- Surrounds the specimen disc in a gold coater and catches gold that misses it, so that the ports in the baseplate below stay clean.
- Datum: its seat, a 20 mm ring on the stage's axis.
- A 7.95 mm spigot enters it from below and ends at z 1.5; a nut, 20 mm across flats, clamps it from above and must bear on the dish, not on the spigot.
- Specimen disc: 69 mm across, from z 9 to 19.
- Glass wall around: bore 107.2 mm at the narrowest.
- A sensor plug, 6.4 mm across, must pass between dish and glass.
- An earthed shield lies at z 33 with the stage at its highest.
- Works in vacuum and argon plasma; carries up to 3 kV while specimens are cleaned, fed through the nut.
- Handled in gloves and wiped.
- Quantity: 100 a year.

Gold comes from above, so a wide rim shadows what lies beneath. The rim is 98 mm across and leaves 4.6 mm to the narrowest glass. That is too little for the 6.4 mm plug, so a notch 3.5 mm deep opens the gap to 8.1 mm at one place.

Below the rim the dish is a cup with a 74 mm bore, 2.5 mm clear of the specimen disc all round. It is 23 mm high, which puts the rim 4 mm above the disc and at least 10 mm below the shield. The floor is 2 mm thick and the wall 1.5 mm. Rounded edges at the mouth and foot wipe clean.

Aluminium conducts, turns quickly and suits vacuum. The cup is turned from solid, the notch milled, and a thin gold coat added, which every run renews.

CAD program (OpenSCAD, mm):

```openscad
// Stage dish.

$fn = 192;

SPIGOT_D = 8;
RIM_D = 98;
DISH_D = 77;
DISH_BORE = 74;
DISH_H = 23;
DISH_T = 2;
RIM_NOTCH = [11, 3.5, 1.5];  // width, depth, corner radius
RIM_HOLE = [41.5, 2.5];      // distance from the axis, diameter

EDGE_R = 2;   // bore mouth and outer bottom edge
FLOOR_R = 1;  // inside corner at the floor
eps = 0.01;

function arc(c, r, a0, a1, n = 24) =
    [for (i = [0:n]) let (a = a0 + (a1 - a0) * i / n) c + r * [cos(a), sin(a)]];

module dish_profile() {
    polygon(concat(
        [[SPIGOT_D / 2, 0]],
        arc([DISH_D / 2 - EDGE_R, EDGE_R], EDGE_R, -90, 0),
        [[DISH_D / 2, DISH_H - DISH_T],
         [RIM_D / 2, DISH_H - DISH_T],
         [RIM_D / 2, DISH_H]],
        arc([DISH_BORE / 2 + EDGE_R, DISH_H - EDGE_R], EDGE_R, 90, 180),
        arc([DISH_BORE / 2 - FLOOR_R, DISH_T + FLOOR_R], FLOOR_R, 0, -90),
        [[SPIGOT_D / 2, DISH_T]]
    ));
}

module rim_cuts() {
    translate([0, -RIM_D / 2])
        offset(r = RIM_NOTCH[2])
            square([RIM_NOTCH[0] - 2 * RIM_NOTCH[2],
                    2 * RIM_NOTCH[1] - 2 * RIM_NOTCH[2]], center = true);
    translate([0, -RIM_HOLE[0]])
        circle(d = RIM_HOLE[1]);
}

module dish() {
    difference() {
        rotate_extrude()
            dish_profile();
        translate([0, 0, DISH_H - DISH_T - eps])
            linear_extrude(DISH_T + 2 * eps)
                rim_cuts();
    }
}

dish();
```
